A glass jar's lid needs one part that links it to the hinge behind and gives the clamp a hold in front. The lid offers a groove 3 mm wide with a 94 mm floor diameter, under a 104 mm rim and above a 110 mm flange whose upper edge is rounded to 1.5 mm; measure from the lid's axis and a plane 1.3 mm above the flange. Two 2.5 mm hinge pins lie 65.5 mm behind the axis and 20.5 mm below the plane, pointing inward from legs whose inner faces are 23.5 mm apart, and ending 6 mm apart. The lid must float a few millimetres on them, without the part reaching a link whose outer face is 57 mm from the axis. In front, a 2.2 mm crossbar settles 60 mm out, level with the plane, and pulls down with up to 350 N; it must lift off over the front when slack. The hinge takes about 125 N when shut. Washed often; 200,000 a year.

One wire can do both jobs if it is sprung round the lid, so I use 2.5 mm stainless spring wire 301, bent on a CNC wire former. The front is a squared nose with a dip 2.2 mm below the plane, which cradles the crossbar, and a tip 1.5 mm above it, which the bar has to climb before it slips off. Half of 350 N acts 7.3 mm beyond the flange's support: 1,280 N·mm, or about 830 MPa, well within this wire's range.

At the back both ends drop into tall hooks. A hook is 3.3 mm wide inside at its foot, for the 2.5 mm pin. Its free tip leans in by 10°, so the lid can sink 5 mm before the hook narrows onto the pin, which stops the heel from reaching the link. The hooks stand 1 mm inside the pins' legs, and these keep them from spreading.

The part in CadQuery (millimetres):

```python
"""Lid wire."""

from math import asin, cos, radians, sin, tan
import cadquery as cq

NECK_Z = 297.5
LID_WIRE_Z = 318
LID_GROOVE_R = 47
WIRE = 2.5
BEND_R = 3
SWEEP_R = 7
BOW_R = 25
PLAY = 0.05
DEBURR = 0.3
HINGE_X, HOOK_R, HOOK_TIP, HOOK_LEAN, HOOK_BOW = -65.5, 2.9, 11, 10, 10
DROOP_FROM_X, HOOK_TOP_X, DROOP = -53.5, -65.5, 1.8
DIP_FROM_X, DIP_X, DIP, NOSE_X, NOSE_RISE = 53.5, 60.5, 2.5, 67, 1.5
HOOK_Y = 9.5
NOSE_Y = 8.5


def polar(length, angle):
    """A step in the upright plane through hinge and clamp."""
    return cq.Vector(cos(radians(angle)), 0, sin(radians(angle))) * length


def rounded_polyline(points, radii):
    """The edges of an open polyline, each inner corner rounded with its own radius."""
    points = [cq.Vector(*point) for point in points]
    edges = []
    start = points[0]
    for before, corner, after, radius in zip(points, points[1:], points[2:], radii):
        arrive = (corner - before).normalized()
        leave = (after - corner).normalized()
        trim = radius * tan(arrive.getAngle(leave) / 2)
        arc_start, arc_end = corner - arrive * trim, corner + leave * trim
        edges.append(cq.Edge.makeLine(start, arc_start))
        edges.append(cq.Edge.makeTangentArc(arc_start, arrive, arc_end))
        start = arc_end
    edges.append(cq.Edge.makeLine(start, points[-1]))
    return edges


def band(inside_r, hinge_y, clamp_y):
    """Draws the near half of a band in its groove, turned outward at hinge and clamp, and gives its edges and these two ends."""
    radius = inside_r + WIRE / 2
    hinge, clamp = (asin((y + BEND_R) / (radius + BEND_R)) for y in (hinge_y, clamp_y))
    hinge_end = cq.Vector(-(radius + BEND_R) * cos(hinge), -hinge_y, 0)
    clamp_end = cq.Vector((radius + BEND_R) * cos(clamp), -clamp_y, 0)
    hoop_start = cq.Vector(-cos(hinge), -sin(hinge), 0) * radius
    hoop_end = cq.Vector(cos(clamp), -sin(clamp), 0) * radius
    edges = [
        cq.Edge.makeTangentArc(hinge_end, cq.Vector(1, 0, 0), hoop_start),
        cq.Edge.makeThreePointArc(hoop_start, cq.Vector(0, -radius, 0), hoop_end),
        cq.Edge.makeTangentArc(hoop_end, cq.Vector(sin(clamp), cos(clamp), 0), clamp_end),
    ]
    return edges, hinge_end, clamp_end


def lid_wire_path():
    """The near half, from the hook's tip to the middle of the nose. The origin is the middle of the band."""
    hook_centre = cq.Vector(HINGE_X, -HOOK_Y, NECK_Z - LID_WIRE_Z + HOOK_R - WIRE - PLAY)
    hoop, hinge_end, clamp_end = band(LID_GROOVE_R, HOOK_Y, NOSE_Y)
    # Nose, with the dip for the catch loop
    nose = rounded_polyline(
        [clamp_end.toTuple(), (DIP_FROM_X, -NOSE_Y, 0), (DIP_X, -NOSE_Y, -DIP),
         (NOSE_X, -NOSE_Y, NOSE_RISE), (NOSE_X, 0, NOSE_RISE)],
        [SWEEP_R, BEND_R, BEND_R],
    )
    # Hinge hook. It narrows onto the pin before the lid slides far enough for its heel to reach the tie link
    heel, bottom, back = (hook_centre + polar(HOOK_R, angle) for angle in (HOOK_LEAN, 270, 180))
    tip = heel + polar(HOOK_TIP, 90 + HOOK_LEAN)
    hook = [cq.Edge.makeLine(tip, heel), cq.Edge.makeThreePointArc(heel, bottom, back)]
    hook += rounded_polyline(
        [back.toTuple(), (back + polar(HOOK_BOW, 90)).toTuple(), (HOOK_TOP_X, -HOOK_Y, -DROOP),
         (DROOP_FROM_X, -HOOK_Y, 0), hinge_end.toTuple()],
        [BOW_R, SWEEP_R, SWEEP_R],
    )
    return cq.Wire.assembleEdges(hook + hoop + nose), tip


path, tip = lid_wire_path()
diameter = WIRE

wire = (
    cq.Workplane(cq.Plane(origin=tip.toTuple(), normal=polar(-1, 90 + HOOK_LEAN).toTuple()))
    .circle(diameter / 2)
    .sweep(path, transition="transformed")
    .faces(cq.selectors.NearestToPointSelector(tip.toTuple()))
    .edges()
    .chamfer(DEBURR)
)

result = wire.mirror("XZ", union=True)
```
